- Purpose: split and cool the arc when a switch pole opens under load, 250 A at up to 690 V.
- Four stand in each of three chutes, so 360,000 are needed a year.
- Datum: rotor axis and the pole's centre plane. The plates lie on rays from the axis, 5° apart, at 32° to 47° forward of upright.
- Chute: two insulating cheeks, 1 mm thick, 24 mm apart. On each ray they have round-ended slots, 2.2 × 1.2 mm, centred 27.5 and 42 mm from the axis. Outside each cheek 0.7 mm is free.
- Moving blades: a pair 9.3 mm wide over its flared edges, or 10.1 mm while the fixed knife spreads it, sweeping through the chute out to 27.3 mm from the axis.
- Gas must get away past the outer edge; the chute's front wall stands 38 mm forward of the axis.
- Indoors. The plates must stay put through 7,000 operations.

Steel is the working material here: being magnetic, it draws the arc toward itself. DC01 sheet, 1 mm thick, is blanked and blackened, which suits 360,000 a year.

- **Notch:** it is 14 mm wide at the mouth, which clears the blades by more than 1 mm a side, and narrows toward a root 37 mm from the axis. The arc is pulled into the narrow end, away from the blades.
- **Root off centre:** it lies 1.3 mm to one side. With every other plate turned over, neighbouring roots are 2.6 mm apart sideways. The arc must cross that as well as the 2.2 mm gap (37 mm × 5° less 1 mm), so it is longer.
- **Depth:** from 25 to 44.5 mm. The inner edge overlaps the blade tips, and the outer edge leaves room for gas.
- **Tabs:** 1.6 mm wide, about the most that fits between the slots' round ends. They are staked to heads 2.9 mm long, which cannot pull back through, and stand only 0.4 mm proud.

The model, in build123d:

```python
"""Splitter plate."""

from build123d import *

CHUTE_W = 24
CHUTE_T = 1
PLATE_T = 1
PLATE_IN = 25
PLATE_OUT = 44.5
TAB_W, TABS, TAB_HEAD, TAB_SLOT_L, TAB_SLOT_W = 1.6, (27.5, 42), 0.4, 2.2, 1.2
NOTCH_ROOT, NOTCH_THROAT, NOTCH_MOUTH = (1.5, 38), (5.8, 29), (7, PLATE_IN)  # off centre; every other plate is turned over


def span(x0, y0, x1, y1):
    """The corners of a rectangle."""
    return (x0, y0), (x1, y0), (x1, y1), (x0, y1)


def profile(corners):
    """A face through corners (x, y) or (x, y, radius), counter-clockwise."""
    with BuildSketch() as face:
        Polygon(*[c[:2] for c in corners], align=None)
        for x, y, radius in (c for c in corners if len(c) == 3):
            fillet(face.vertices().sort_by_distance((x, y, 0))[0], radius)
    return face.sketch


def both_sides(corners):
    """The right half of an outline, completed by its mirror image."""
    return [*corners, *[(-c[0], *c[1:]) for c in reversed(corners)]]


def splitter_outline(out, proud=0):
    """proud: how far the tabs stand out of the cheeks before they are staked."""
    edge = CHUTE_W / 2
    tabs = [corner for r in TABS for corner in span(edge, r - TAB_W / 2, edge + CHUTE_T + proud, r + TAB_W / 2)]
    return [(*NOTCH_ROOT, 1), *both_sides([(*NOTCH_THROAT, 2), (*NOTCH_MOUTH, 0.5), (edge, PLATE_IN, 0.5), *tabs, (edge, out, 0.5)])]


out = PLATE_OUT

with BuildPart() as plate:
    extrude(profile(splitter_outline(out)), amount=PLATE_T / 2, both=True)
    for side in (-1, 1):
        with BuildSketch(Plane.YZ.offset(side * (CHUTE_W / 2 + CHUTE_T))):  # heads, staked along the plate
            with Locations(*[(r, 0) for r in TABS]):
                SlotOverall(TAB_SLOT_L + 0.7, TAB_SLOT_W)
        extrude(amount=side * TAB_HEAD)

result = plate.part
```
